- Job: the airtight floor of a wood stove's firebox, under loose firebricks, with the air inlets in it.
- Datum: x from the centre, y back from the front wall's outer face.
- It is welded between side walls 644 mm apart, from the front's inner face at y 5 to the back plate at y 550. The front corners have a 6.25 mm inside radius.
- Primary air enters a duct that covers y 5 to 51. It needs at least 20 cm2 with the damper open.
- The damper is a flat plate sliding underneath. It turns on an M5 screw at x 83, y 30. Shut, it covers x -41 to 83 and y 5 to 65; it opens by swinging 35 degrees to the rear.
- Secondary air enters a riser with a bore of 74 by 29 mm, at y 518 to 547 on the centreline. It needs at least 13 cm2.
- An ash drawer fitted later needs an 85 mm hole at x 0, y 190. Until then 110 mm discs above and below cover the place, drawn together by an M6 stud with a 7.5 mm foot.
- Load: about 40 kg of brick and wood. 2,000 a year.

One laser-cut plate of 5 mm mild steel does all of this without a bend. It is 643.4 mm wide, which leaves 0.3 mm at each side for the weld to fill, and its front corners are rounded to sit in the wall's bends.

The primary port is 68 by 36 mm. The shut damper laps it by 7 mm at the front and left edges. Fully swung, the damper still hides a small corner, which leaves 23 cm2. The secondary port is a notch 70 wide and 25 deep in the rear edge, closed by the back plate. The riser's own wall covers 3 mm of it, so about 15 cm2 is free.

For the ash drawer I cut a ring between 75 and 85 mm diameter and leave two bridges 3 mm wide. A dealer can break the disc out without a saw. A 10 mm hole in its middle passes the stud and its foot. The damper's pivot hole is drilled and tapped M5, and the underside where the damper slides is masked from paint.

The model, in FreeCAD:

```python
"""Floor."""

import FreeCAD as App
import Part
from FreeCAD import Vector

T_BODY = 5
BEND_RATIO = 1.25  # inside radius of every bend, in thicknesses
M5 = 5
BODY_W = 654
WALL_X = BODY_W / 2 - T_BODY
FIT = 0.3  # at each end of what goes in between two walls; the weld fills it
BACK_Y = 550
ASH_Y, ASH_HOLE, ASH_BRIDGE, STUD_HOLE = 190, 85, 3, 10  # a knockout in the floor, for an ash drawer's plug
ASH_DISC = 110
PORT_W, PORT_D = 68, 36
RISER_PORT_W = 70
RISER_PORT_D = 25
PIVOT_X = 83
PIVOT_Y = 30


def upright_edges(shape):
    return [e for e in shape.Edges if e.BoundBox.ZLength > T_BODY / 2]


floor = Part.makeBox(2 * (WALL_X - FIT), BACK_Y - T_BODY, T_BODY, Vector(-(WALL_X - FIT), T_BODY, 0))
front_edges = [e for e in upright_edges(floor) if e.CenterOfMass.y < BACK_Y / 2]
floor = floor.makeFillet(BEND_RATIO * T_BODY, front_edges)

# primary air
port = Part.makeBox(PORT_W, PORT_D, T_BODY, Vector(-PORT_W / 2, PIVOT_Y - PORT_D / 2, 0))
port = port.makeFillet(T_BODY, upright_edges(port))

# secondary air
riser_port = Part.makeBox(
    RISER_PORT_W, 2 * RISER_PORT_D, T_BODY, Vector(-RISER_PORT_W / 2, BACK_Y - RISER_PORT_D, 0)
)
riser_port = riser_port.makeFillet(T_BODY, upright_edges(riser_port))

ash_bridge = Part.makeBox(ASH_DISC, ASH_BRIDGE, T_BODY, Vector(-ASH_DISC / 2, ASH_Y - ASH_BRIDGE / 2, 0))
ash_center = Vector(0, ASH_Y, 0)
ash_slots = (
    Part.makeCylinder(ASH_HOLE / 2, T_BODY, ash_center)
    .cut(Part.makeCylinder(ASH_HOLE / 2 - T_BODY, T_BODY, ash_center))
    .cut(ash_bridge)
)

floor = floor.cut(port).cut(riser_port).cut(ash_slots)
floor = floor.cut(Part.makeCylinder(STUD_HOLE / 2, T_BODY, ash_center))
floor = floor.cut(Part.makeCylinder(M5 / 2, T_BODY, Vector(PIVOT_X, PIVOT_Y, 0)))

result = floor
Part.show(result)
```
